A servo motor's shaft leaves through its front flange, and a lip seal there must be held true to the shaft. Design the piece that holds it. Stations run inward from the flange's mounting face.

- Flange: a turned recess 83 mm across, from 1 mm to a floor at 14 mm. The floor has a 62 mm hole.
- Seal: 42 mm outside, 35 mm bore, 7 mm wide, standing from 4 to 11 mm. It is pressed in and changed from the front while the carrier stays.
- Shaft: 35 mm across where it passes through.
- Behind the floor a spring begins at 17 mm; stay clear of it.
- Nothing may stand in front of the mounting face.
- IP65, with oil and water on the front.
- 6,000 a year.

The carrier is a shallow ring that links two round fits, so I die-cast it in A380 and machine only those fits. The rim is turned to 83.08 mm, 0.08 mm over the recess, and presses in against the floor at 14 mm; sealing compound closes that seat. Held on this rim, the seal's seat is bored to 42 mm, so the two run true to each other.

The seat ends in a shoulder at 11 mm with a 37 mm hole behind it. The shoulder stops the seal at its depth, and the hole leaves 1 mm all round the shaft. A 0.5 mm chamfer leads the seal in.

Between hub and rim a 2.5 mm web is enough, since it carries only the force of pressing in a seal. Eighteen radial ribs, 1.5 mm high and tapered to leave the die, stand on its front. Black paint protects the face that gets wet.

The model, in CadQuery:

```python
"""Seal carrier."""

import math
import cadquery as cq

RECESS_AT = 14  # floor of the front recess
STOCK = 0.5
LEAD = 0.5  # lead-in chamfers
RECESS_D = 83
CARRIER_RIBS, CARRIER_RIB_W, CARRIER_RIB_IN, CARRIER_RIB_OUT = 18, 1.8, 23.5, 36
CARRIER_HUB_AT, CARRIER_RIB_AT, CARRIER_FACE_AT = 3.5, 7.5, 9
CARRIER_WALL, CARRIER_HOLE, CARRIER_PRESS, CARRIER_BACK_AT = 2.5, 37, 0.08, 13.5
SEAL_D, SEAL_W, SEAL_AT = 42, 7, 4  # lip seal 35 x 42 x 7, changed from the front with the motor closed


def section(corners):
    """The half section (r, z) of a round piece."""
    return cq.Workplane("XZ").polyline(corners).close()


CARRIER_R = (RECESS_D + CARRIER_PRESS) / 2
CARRIER_RIM = [(CARRIER_R - LEAD, RECESS_AT), (CARRIER_R, RECESS_AT - LEAD), (CARRIER_R, CARRIER_FACE_AT)]
CARRIER_SEAT = [(SEAL_D / 2 + LEAD, CARRIER_HUB_AT), (SEAL_D / 2, CARRIER_HUB_AT + LEAD), (SEAL_D / 2, SEAL_AT + SEAL_W), (CARRIER_HOLE / 2, SEAL_AT + SEAL_W), (CARRIER_HOLE / 2, CARRIER_BACK_AT)]


def carrier_casting():
    """The ribbed ring as it leaves the die, parted at its face."""
    back, shoulder, seat = CARRIER_FACE_AT + CARRIER_WALL, SEAL_AT + SEAL_W - STOCK, SEAL_D / 2
    ring = section([
        (seat - 0.25, CARRIER_HUB_AT), (seat + 2, CARRIER_HUB_AT), (seat + 2.3, CARRIER_FACE_AT), (CARRIER_R + 0.6, CARRIER_FACE_AT),
        (CARRIER_R + 0.35, RECESS_AT + STOCK), (CARRIER_R - 2.5, RECESS_AT + STOCK), (CARRIER_R - 2.9, back), (seat + 2.8, back), (seat + 2.5, CARRIER_BACK_AT),
        (CARRIER_HOLE / 2 - 0.55, CARRIER_BACK_AT), (CARRIER_HOLE / 2 - 0.3, shoulder), (seat - 0.75, shoulder)]).revolve(360, (0, 0, 0), (0, 1, 0))

    # each corner circle of the ring has its own radius
    rounded = [seat + 2, seat + 2.3, seat + 2.8, seat - 0.75]
    ring = ring.edges("%CIRCLE").filter(lambda e: any(abs(e.radius() - r) < 0.01 for r in rounded)).fillet(0.8)
    ring = ring.edges("%CIRCLE").filter(lambda e: abs(e.radius() - (CARRIER_R - 2.9)) < 0.01).fillet(1)

    length, width = CARRIER_RIB_OUT - CARRIER_RIB_IN + 2, CARRIER_RIB_W + 0.5
    height = CARRIER_FACE_AT - CARRIER_RIB_AT
    draft = 2 * height * math.tan(math.radians(10))
    rib = (
        cq.Workplane("XY", origin=(0, 0, CARRIER_FACE_AT))
        .rect(length, width)
        .workplane(offset=-height)
        .rect(length - draft, width - draft)
        .loft(combine=True)
        .val()
    )
    ribs = (
        cq.Workplane("XY")
        .polarArray((CARRIER_RIB_IN + CARRIER_RIB_OUT) / 2 - 0.5, 90, 360, CARRIER_RIBS)
        .eachpoint(lambda loc: rib.moved(loc))
    )
    return ring.union(ribs)


rim_cut = section([(0, RECESS_AT), *CARRIER_RIM, (RECESS_D, CARRIER_FACE_AT), (RECESS_D, RECESS_AT + 1), (0, RECESS_AT + 1)]).revolve(360, (0, 0, 0), (0, 1, 0))
seat_cut = section([(0, CARRIER_HUB_AT), *CARRIER_SEAT, (0, CARRIER_BACK_AT)]).revolve(360, (0, 0, 0), (0, 1, 0))

result = carrier_casting().cut(rim_cut).cut(seat_cut)
```
